- Closes the underside of an 88 g quadcopter, lets cooling air in and gives the floor sensors their view.
- Datum: centre axis, heights from the ground, nose toward -x.
- Frame: inner wall radius 29.5 at its lower edge, 12.8 high. Four bosses end 13.3 high at radius 27.8 on the diagonals, for 1.6 mm screws with 3 x 1.5 heads.
- Frame's chin: half-round, radius 5.3, centred 14.3 high; its wall's inside is at x = -29.3.
- Eight motor-lead grooves run outward under the arms, open downward; close them under the 0.6 mm leads from the frame's wall out to radius 32.
- Sonar on the axis: bezel 10.1 across with an 11.4 flange seated 6.8 high, then a soft sleeve, 12.45 free diameter.
- Lamps at x = ±17.75 and an optical sensor at y = -17.75, each looking through 2 mm; a pressure sensor near y = +17.75 needs outside air.
- A sprung module's feet hang 8.2 high at radius 19 and may strike in a 1 m fall.
- 200,000 a year.

The cover is a shallow PC-ABS bowl, injection moulded, with a 1.0 mm wall. Its rim, 29.35 mm in radius, rises 0.5 mm into the frame, which centres it. A keel of the chin's radius carries the nose line on.

Air enters by 32 radial slots. They widen from 1.1 to 2.2 mm outward, so the ribs between them stay about 0.9 mm wide. Four more slots, on the main axes, are blind, with a 2 mm hole for each lamp or sensor; the floor is thickened behind them so that 1.0 mm remains.

Screw heads sit in 4.2 mm recesses on 1.0 mm seats against the bosses. Eight ears, 0.95 mm thick, reach out to radius 32 under the lead grooves.

In the middle a collar of 12.2 mm bore squeezes the sonar's sleeve, and a shelf in it seats the bezel. The floor's inside is 7.6 mm high, so the sprung module has 0.6 mm to move before it lands.

CAD program (CadQuery, mm):

```python
"""Belly cover."""

from math import cos, radians, sin, sqrt, tan
import cadquery as cq

WALL = 1.0
ARM_R = 57
WALL_ARC = 56
WALL_ARC_CENTRE = (-25, 5.5)
SEAM_Z = 12.6
POD_R = 5.45
ARM_ROOT = 18
WEB = 2.6
WEB_SPLAY = 6.5
WEB_BLEND = 5
FORK_BLEND = 1.5
GROOVE = 0.7
GROOVE_DEPTH = 1.9
EAR_END = 32
NOSE_Z = 18.3
SPOT_PITCH = 8
EMITTER_Z = NOSE_Z - SPOT_PITCH / 2
CHIN_R = 5.3
NOSE_INSIDE_X = -29.3
BELLY_Z = 6.6
BELLY_FLAT_R = 24.2  # where the bowl's cone would meet the flat
BELLY_ROUND = 9
BELLY_CREASE = 0.25  # the flat cuts the round by so much, and so ends in a crease
KEEL_BLEND = 2
BELLY_R = 29.35
BELLY_TOP_Z = 13.3
VENTS = 36
VENT_RADII = (11.2, 18.9)
VENT_WIDTHS = (1.1, 2.2)
EYE_R = 17.75  # lamps and sensor holes, in the four blind slots
EYE_D = 2
PORT_Z = 5.6
PORT_D = 10.4
PORT_SWELL_R = 9
COLLAR_D = 12.2
COLLAR_Z = (6.8, 9.6)
BELLY_SCREW_R = 27.8
BELLY_SCREW_Z = 12.3
SCREW_RECESS_D = 4.2
CLEAR_D = 1.9


def wall_r(z):
    return WALL_ARC_CENTRE[0] + sqrt(WALL_ARC ** 2 - (z - WALL_ARC_CENTRE[1]) ** 2)


def web_y(x, inset=0):
    """Half the arm's width at x along it, that far inside the web's outer face."""
    return (POD_R - inset) / cos(radians(WEB_SPLAY)) + (ARM_R - x) * tan(radians(WEB_SPLAY))


def arm_outline(inset=0):
    root, tip = web_y(ARM_ROOT, inset), web_y(ARM_R, inset)
    return cq.Workplane().polyline([(ARM_ROOT, -root), (ARM_R, -tip), (ARM_R, tip), (ARM_ROOT, root)]).close()


def lead_way(height, inset=0):
    """One arm's two lead grooves, which open out at the root to take the belly's ears."""
    lip, body_r = (WEB - GROOVE) / 2 + inset, wall_r(SEAM_Z + GROOVE_DEPTH)
    body = cq.Workplane().circle(body_r - lip).extrude(height)
    fork = arm_outline(WEB - lip).extrude(height).cut(body)
    fork = fork.edges("|Z").edges("<X").fillet(FORK_BLEND + lip)
    way = body.union(arm_outline(lip).extrude(height))
    way = way.edges("|Z").edges("<X").fillet(WEB_BLEND + lip)
    side = (
        cq.Workplane()
        .polyline([
            (24.5, 11.6 - inset), (ARM_R - 2 - inset, 11.6 - inset), (ARM_R - 2 - inset, 3),
            (40, 3), (33, 5.6 + inset), (26.5, 5.6 + inset),
        ])
        .close()
        .extrude(height)
    )
    return way.cut(fork).intersect(side.union(side.mirror("XZ")))


def bowl(inset=0, top=BELLY_TOP_Z):
    flat_r, rim_r, floor = BELLY_FLAT_R - BELLY_CREASE - inset * tan(radians(22.5)), BELLY_R - inset, BELLY_Z - BELLY_CREASE + inset
    blend = BELLY_ROUND - inset
    blend_x, blend_z = flat_r - blend * tan(radians(22.5)), floor + blend

    def on_blend(angle):
        return blend_x + blend * sin(radians(angle)), blend_z - blend * cos(radians(angle))

    body = (
        cq.Workplane("XZ")
        .moveTo(0, BELLY_Z + inset)
        .lineTo(blend_x + sqrt(blend ** 2 - (blend - BELLY_CREASE) ** 2), BELLY_Z + inset)
        .threePointArc(on_blend(30), on_blend(45))
        .lineTo(rim_r, floor + rim_r - flat_r)
        .lineTo(rim_r, top)
        .lineTo(0, top)
        .close()
        .revolve(360, (0, 0), (0, 1))
    )
    # keel behind the chin
    keel_r = CHIN_R - inset
    keel_y = sqrt(keel_r ** 2 - (EMITTER_Z - top) ** 2)
    keel = (
        cq.Workplane("YZ", origin=(-20, 0, 0))
        .moveTo(-keel_y, top)
        .threePointArc((0, EMITTER_Z - keel_r), (keel_y, top))
        .close()
        .extrude(-11)
    )
    return body.union(keel).edges("%BSPLINE").fillet(KEEL_BLEND + inset)


def vent_outline():
    (r0, r1), (w0, w1) = VENT_RADII, VENT_WIDTHS
    a, b = r0 + w0 / 2, r1 - w1 / 2
    lean = (w1 - w0) / 2 / (b - a)
    dx, dy = -lean, sqrt(1 - lean ** 2)
    return (
        cq.Workplane(origin=(0, 0, BELLY_Z))
        .moveTo(a + dx * w0 / 2, dy * w0 / 2)
        .threePointArc((r0, 0), (a + dx * w0 / 2, -dy * w0 / 2))
        .lineTo(b + dx * w1 / 2, -dy * w1 / 2)
        .threePointArc((r1, 0), (b + dx * w1 / 2, dy * w1 / 2))
        .close()
    )


def make_belly_cover():
    floor = BELLY_Z + WALL
    nose_cut = cq.Workplane(origin=(NOSE_INSIDE_X + 0.3, 0, 0)).box(70, 70, 20, centered=(False, True, False))
    belly = bowl().intersect(cq.Workplane().circle(BELLY_R + 0.02).extrude(20).intersect(nose_cut))

    # ears that close the lead grooves
    ear_height = WALL - 0.05
    ring = cq.Workplane().circle(EAR_END).circle(BELLY_R - 0.5).extrude(ear_height)
    ears = lead_way(ear_height, 0.12).intersect(ring).translate((0, 0, BELLY_TOP_Z - ear_height))
    for angle in (45, 135, 225, 315):
        belly = belly.union(ears.rotate((0, 0, 0), (0, 0, 1), angle))

    # walls round the screw recesses
    screws = cq.Workplane(origin=(0, 0, BELLY_Z)).polarArray(BELLY_SCREW_R, 45, 360, 4)
    screw_walls = screws.circle(SCREW_RECESS_D / 2 + WALL + 0.1).extrude(10, taper=1)
    belly = belly.cut(bowl(WALL, BELLY_TOP_Z + 0.5).cut(screw_walls))
    belly = belly.cut(screws.circle(SCREW_RECESS_D / 2 + 0.1).extrude(BELLY_SCREW_Z - BELLY_Z, taper=1))

    # swelling and collar round the ranger's port
    swell = (
        cq.Workplane("XZ")
        .moveTo(PORT_SWELL_R, BELLY_Z)
        .threePointArc((7.2, BELLY_Z - 0.25), (PORT_D / 2 + 0.4, PORT_Z))
        .lineTo(0, PORT_Z)
        .lineTo(0, COLLAR_Z[1])
        .lineTo(COLLAR_D / 2 + WALL, COLLAR_Z[1])
        .lineTo(COLLAR_D / 2 + WALL + 0.1, floor)
        .close()
        .revolve(360, (0, 0), (0, 1))
    )
    belly = (
        belly.union(swell)
        .cut(cq.Workplane().circle(PORT_D / 2).extrude(20))
        .cut(cq.Workplane(origin=(0, 0, COLLAR_Z[0])).circle(COLLAR_D / 2).extrude(5))
    )

    # backs of the blind slots
    backs = (
        cq.Workplane(origin=(0, 0, floor))
        .polarArray(15.1, 0, 360, 4)
        .rect(9.2, 4)
        .extrude(0.6)
        .edges("|Z")
        .fillet(1)
    )
    belly = belly.union(backs)

    vent, blind_vent = vent_outline().extrude(WALL + 0.7), vent_outline().extrude(0.6)
    vents = [
        (vent if k % (VENTS // 4) else blind_vent).rotate((0, 0, 0), (0, 0, 1), k * 360 / VENTS).val()
        for k in range(VENTS)
    ]
    belly = belly.cut(cq.Workplane(obj=cq.Compound.makeCompound(vents)))

    return (
        belly
        .cut(cq.Workplane().polarArray(EYE_R, 0, 360, 4).circle(EYE_D / 2).extrude(10))
        .cut(cq.Workplane().polarArray(BELLY_SCREW_R, 45, 360, 4).circle(CLEAR_D / 2).extrude(20))
    )


result = make_belly_cover()
```
